Rear half of a door-lock gear motor's housing; indoors, 500,000 a year. Millimetres: x from the lead's end, y from mid-height, z from the back.
- Cover: meets at z 9.3, outline 30 x 14.2. Four 1.4 thread-forming screws at x 1.6 and 28.4, y ±5.5, reach z 5.9. Tongues reach z 8 along the side walls at x 23.7, 1.4 wide, and along the end wall at y ±3.2, 0.9 wide. A bridge 7.1 wide reaches z 7.7 over the lead.
- Lead: two 0.9 wires at y ±0.5, plug already fitted.
- Pressed pins from z 0.5, each with a knurled foot whose ridges stand 0.06 proud: Ø1 at (11.199, -2.088) and (14.455, 1.706), Ø1.2 at (18.106, -1.710). On the first two, wheels Ø7.5 and Ø8.3 start at z 1.5 and 2.8.
- Bush Ø2/Ø4 x 3 at (23.7, 0), z 1.2; 70 N. Its shaft is propped from behind during a 600 N press.
- Motor plate: underside z 4.2, x 1.7 to 21.1, 12.1 wide but only 7.7 up to x 3.3; 1.4 x 4 screws at (15.9, -4.45), (19.4, 4.45).

The pins, a bush and the motor's plate sit in this piece, so it is a shallow tray that is loaded from the seam. Injection moulded PA6-GF30 is stiff enough for the pins and takes thread-forming screws without inserts.

The side walls are 0.9 mm and the back 1.2 mm. Each pin has a raised pad, which lengthens its blind seat; on the first two pins, the gears run on it. The bush's seat has twelve flats with 0.06 mm of interference. They crush, so the moulded size needn't be exact. Ribs tie that seat to three walls, and a 2.4 mm hole behind it lets an anvil reach the shaft.

The lead's notch stays open up to the seam, because a plug won't thread through a window. At the motor's end, a lip and two ledges stand 0.04 mm above the plate's screw bosses, so the screws spring the plate down onto them and it can't rattle.

The part in CadQuery (millimetres):

```python
"""Body."""

import math
import cadquery as cq

LENGTH = 30
HEIGHT = 14.2
SEAM = 9.3
LEAD_END_R, PINION_END_R, RIM_R = 0.8, 0.5, 0.15
DRAFT = 0.5
NOTCH_DEEP, NOTCH_WIDE, NOTCH_LONG, NOTCH_FLOOR = 1.7, 7.4, 7.7, 3.6
WALL, FACE_WALL, BACK_WALL, RIB, INSIDE_R = 0.9, 1.0, 1.2, 0.9, 0.25
LEAD_IN, SMALL_LEAD_IN, SLIP = 0.3, 0.1, 0.05
CRUSH_FLATS, BUSH_PRESS = 12, 0.06  # flats in the bushes' seats, and the interference across them
SCREW_INSET = 1.6
SCREW_PILOT_D = 1.2
BODY_BOSS_R = 1.45
SCREWS = [(x, y) for x in (SCREW_INSET, LENGTH - SCREW_INSET) for y in (HEIGHT / 2 - SCREW_INSET, SCREW_INSET - HEIGHT / 2)]
STAGES = [(0.2, 10, 36, 1.0), (0.2, 10, 40, 1.1), (0.2, 10, 40, 1.5), (0.3, 9, 30, 3.2)]
GAP, END_PLAY = 0.3, 0.1  # between wheels and walls, and at each end of a hub
MOTOR_X, OUTPUT_X = 7.1, 23.7
FIRST_ANGLE, LAST_ANGLE = -27, 197  # from the motor to pin 1, from the output to pin 3
SHORT_PIN, LONG_PIN, THICK_PIN = (1.0, 4.4), (1.0, 10), (1.2, 13)
PIN_FLOOR = 0.5
PIN_BOSS_D = 3.0
PIN_PAD_D = 2.2
SEAT_PLAY = 0.02
PLATE_END = 21.1
PLATE_NECK_X = 3.3
PLATE_SCREWS = [(15.9, -4.45), (19.4, 4.45)]
PLATE_BOSS_D = 2.6
LEDGE_X, LEDGE_PRESS, LIP_BACK = 4.6, 0.04, 0.4  # the screws spring the motor's end of the plate onto ledges that stand proud
REAR_BUSH = (2, 4, 3)
ANVIL_D = 2.4
WHEEL_1_Z = BACK_WALL + GAP
WHEEL_2_Z = WHEEL_1_Z + STAGES[0][3] + GAP
PLATE_Z = WHEEL_2_Z + STAGES[1][3] + GAP
PAD_1_Z, PAD_2_Z, PAD_3_Z = WHEEL_1_Z - END_PLAY, WHEEL_2_Z - END_PLAY, WHEEL_2_Z - GAP
INSIDE_Y, MID_WALL_Y = HEIGHT / 2 - WALL, HEIGHT / 2 - WALL / 2


def polar(radius, angle):
    return cq.Vector(radius * math.cos(math.radians(angle)), radius * math.sin(math.radians(angle)), 0)


CENTRES = [module * (small + large) / 2 for module, small, large, _ in STAGES]
MOTOR_AXIS, OUTPUT_AXIS = cq.Vector(MOTOR_X, 0, 0), cq.Vector(OUTPUT_X, 0, 0)
PIN_1 = MOTOR_AXIS + polar(CENTRES[0], FIRST_ANGLE)
PIN_3 = OUTPUT_AXIS + polar(CENTRES[3], LAST_ANGLE)
SPAN = PIN_3 - PIN_1
SPREAD = math.degrees(math.acos((CENTRES[1] ** 2 + SPAN.Length ** 2 - CENTRES[2] ** 2) / (2 * CENTRES[1] * SPAN.Length)))
PIN_2 = PIN_1 + polar(CENTRES[1], math.degrees(math.atan2(SPAN.y, SPAN.x)) + SPREAD)
SIDE_TONGUE_WIDE = 1.4
RIB_OUT = 1.0


def patch(x0, x1, y0, y1):
    """A rectangle between these edges."""
    return cq.Sketch().push([((x0 + x1) / 2, (y0 + y1) / 2)]).rect(x1 - x0, y1 - y0).reset()


def disc(centre, diameter):
    return cq.Sketch().push([centre]).circle(diameter / 2).reset()


def drafted(sketch, base, tip):
    """A prism from the level base to the level tip, narrowing by the mould's draft."""
    prism = cq.Workplane("XY").placeSketch(sketch).extrude(abs(tip - base), taper=DRAFT)
    if tip < base:
        prism = prism.mirror("XY")
    return prism.translate((0, 0, base))


def bore(diameter, mouth, floor, lead_in=LEAD_IN):
    """The room of a hole from the level mouth to the level floor, with its lead-in."""
    r, way = diameter / 2, math.copysign(lead_in, floor - mouth)
    return (
        cq.Workplane("XZ")
        .polyline([(0, mouth), (r + lead_in, mouth), (r, mouth + way), (r, floor), (0, floor)])
        .close()
        .revolve(360, (0, 0, 0), (0, 1, 0))
    )


def crush_seat(diameter, mouth, floor):
    """The room of a moulded press seat: its flats are crushed, and the arcs between them stand clear."""
    r, way = diameter / 2, math.copysign(2 * LEAD_IN, floor - mouth)
    outline = (
        cq.Sketch()
        .circle(r + BUSH_PRESS / 2)
        .regularPolygon((r - BUSH_PRESS / 2) / math.cos(math.pi / CRUSH_FLATS), CRUSH_FLATS, mode="i")
        .clean()
    )
    mouth_cone = (
        cq.Workplane("XZ")
        .polyline([(0, mouth), (r + LEAD_IN, mouth), (r - LEAD_IN, mouth + way), (0, mouth + way)])
        .close()
        .revolve(360, (0, 0, 0), (0, 1, 0))
    )
    return cq.Workplane("XY", origin=(0, 0, mouth)).placeSketch(outline).extrude(floor - mouth).union(mouth_cone)


def housing_outline():
    return (
        patch(0, LENGTH, -HEIGHT / 2, HEIGHT / 2)
        .vertices("<X").fillet(LEAD_END_R).reset()
        .vertices(">X").fillet(PINION_END_R).reset()
    )


def room_outline(boss_r):
    """The inside of a shell at the seam, between its four screw bosses."""
    return (
        patch(WALL, LENGTH - WALL, -INSIDE_Y, INSIDE_Y)
        .push(SCREWS).circle(boss_r, mode="s").reset()
        .clean()
        .vertices().fillet(2 * INSIDE_R).reset()
    )


def rib_x(y, x0, x1, thick=RIB):
    """The plan of a rib that runs along x."""
    return patch(x0, x1, y - thick / 2, y + thick / 2)


def rib_y(x, y0, y1, thick=RIB):
    return patch(x - thick / 2, x + thick / 2, min(y0, y1), max(y0, y1))


def plate_boss(x, y):
    """The plan of a round boss that runs into the nearer side wall."""
    r, wall_y = PLATE_BOSS_D / 2, math.copysign(MID_WALL_Y, y)
    return (
        cq.Sketch()
        .segment((x + r, y), (x + r, wall_y))
        .segment((x - r, wall_y))
        .segment((x - r, y))
        .arc((x, y - math.copysign(r, y)), (x + r, y))
        .assemble()
    )


def notch():
    """It is open to the seam, so that the lead is laid in from there."""
    return drafted(patch(-NOTCH_DEEP, NOTCH_DEEP, -NOTCH_WIDE / 2, NOTCH_WIDE / 2), 0, SEAM)


def body_skin():
    return drafted(housing_outline(), SEAM, 0).faces("<Z").edges().fillet(RIM_R).cut(notch())


def body_room():
    return drafted(room_outline(BODY_BOSS_R), SEAM, BACK_WALL).faces("<Z").edges().fillet(INSIDE_R)


bush_top, ledge_z = BACK_WALL + REAR_BUSH[2], PLATE_Z + LEDGE_PRESS
cheeks, stop_x = NOTCH_WIDE + 2 * WALL, OUTPUT_X - SIDE_TONGUE_WIDE / 2 - SLIP - RIB / 2
body = body_skin().cut(body_room())

# The notch's floor stops short of the plate; its cheeks run on beside the window
body = (
    body
    .union(drafted(rib_x(0, WALL / 2, NOTCH_DEEP + LIP_BACK + WALL / 2, cheeks), BACK_WALL, NOTCH_FLOOR))
    .union(drafted(rib_x(0, WALL / 2, NOTCH_DEEP - 2 * SLIP, cheeks), NOTCH_FLOOR, NOTCH_LONG - GAP))
    .cut(notch())
)

# A lip behind the floor shuts the gear room; it and two ledges carry the motor's end of the plate
body = body.union(drafted(rib_x(0, NOTCH_DEEP + LIP_BACK, NOTCH_DEEP + LIP_BACK + WALL, cheeks + RIB), BACK_WALL, ledge_z))
for side in (1, -1):
    body = body.union(drafted(rib_y(LEDGE_X, side * (INSIDE_Y - RIB_OUT), side * MID_WALL_Y), BACK_WALL, ledge_z))

# Bosses of the plate's screws
for x, y in PLATE_SCREWS:
    body = body.union(drafted(plate_boss(x, y), BACK_WALL, PLATE_Z))

# Ribs that the cover's side tongues lie against
for side in (1, -1):
    body = body.union(drafted(rib_y(stop_x, side * (INSIDE_Y - RIB_OUT), side * MID_WALL_Y), BACK_WALL, SEAM - SMALL_LEAD_IN))

# Seat of the rear bush, tied to three walls; a press's anvil reaches the shaft through its floor
body = (
    body
    .union(drafted(rib_y(stop_x, -MID_WALL_Y, MID_WALL_Y), BACK_WALL, WHEEL_2_Z))
    .union(drafted(rib_x(0, OUTPUT_X, LENGTH - WALL / 2), BACK_WALL, WHEEL_2_Z))
    .union(drafted(disc(OUTPUT_AXIS, REAR_BUSH[1] + 2 * FACE_WALL), BACK_WALL, bush_top))
    .cut(crush_seat(REAR_BUSH[1], bush_top, BACK_WALL).translate(OUTPUT_AXIS))
    .cut(cq.Workplane("XY", origin=(OUTPUT_X, 0, 0)).circle(ANVIL_D / 2).extrude(BACK_WALL))
)

# Blind seats of the gear pins; the second is thickened where the first wheel leaves room
thickening = (
    disc(PIN_2, PIN_BOSS_D)
    .push([PIN_1]).circle((2 * CENTRES[1] - PIN_PAD_D + SLIP) / 2, mode="s").reset()
    .clean()
)
body = (
    body
    .union(drafted(thickening, BACK_WALL, PAD_3_Z - SMALL_LEAD_IN))
    .union(drafted(rib_x(PIN_3.y, PIN_3.x, OUTPUT_X - REAR_BUSH[1] / 2), BACK_WALL, PAD_3_Z - GAP))
)
for pin, size, boss_d, mouth in ((PIN_1, SHORT_PIN, PIN_PAD_D, PAD_1_Z), (PIN_2, LONG_PIN, PIN_PAD_D, PAD_2_Z), (PIN_3, THICK_PIN, PIN_BOSS_D, PAD_3_Z)):
    body = (
        body
        .union(drafted(disc(pin, boss_d), BACK_WALL, mouth))
        .cut(bore(size[0] + SEAT_PLAY, mouth, PIN_FLOOR, SMALL_LEAD_IN).translate(pin))
    )

# Pilot holes of the case screws and the plate's screws
for x, y in SCREWS:
    body = body.cut(bore(SCREW_PILOT_D, SEAM, BACK_WALL, 2 * SMALL_LEAD_IN).translate((x, y, 0)))
for x, y in PLATE_SCREWS:
    body = body.cut(bore(SCREW_PILOT_D, PLATE_Z, PIN_FLOOR, 2 * SMALL_LEAD_IN).translate((x, y, 0)))

# Lead-in for the plate along the rim
body = body.cut(
    cq.Workplane("YZ", origin=(PLATE_NECK_X - GAP / 2, 0, 0))
    .polyline([
        (-INSIDE_Y - LEAD_IN, SEAM),
        (-INSIDE_Y + LEAD_IN, SEAM - 4 * LEAD_IN),
        (INSIDE_Y - LEAD_IN, SEAM - 4 * LEAD_IN),
        (INSIDE_Y + LEAD_IN, SEAM),
    ])
    .close()
    .extrude(PLATE_END - PLATE_NECK_X + GAP)
)

result = body
```
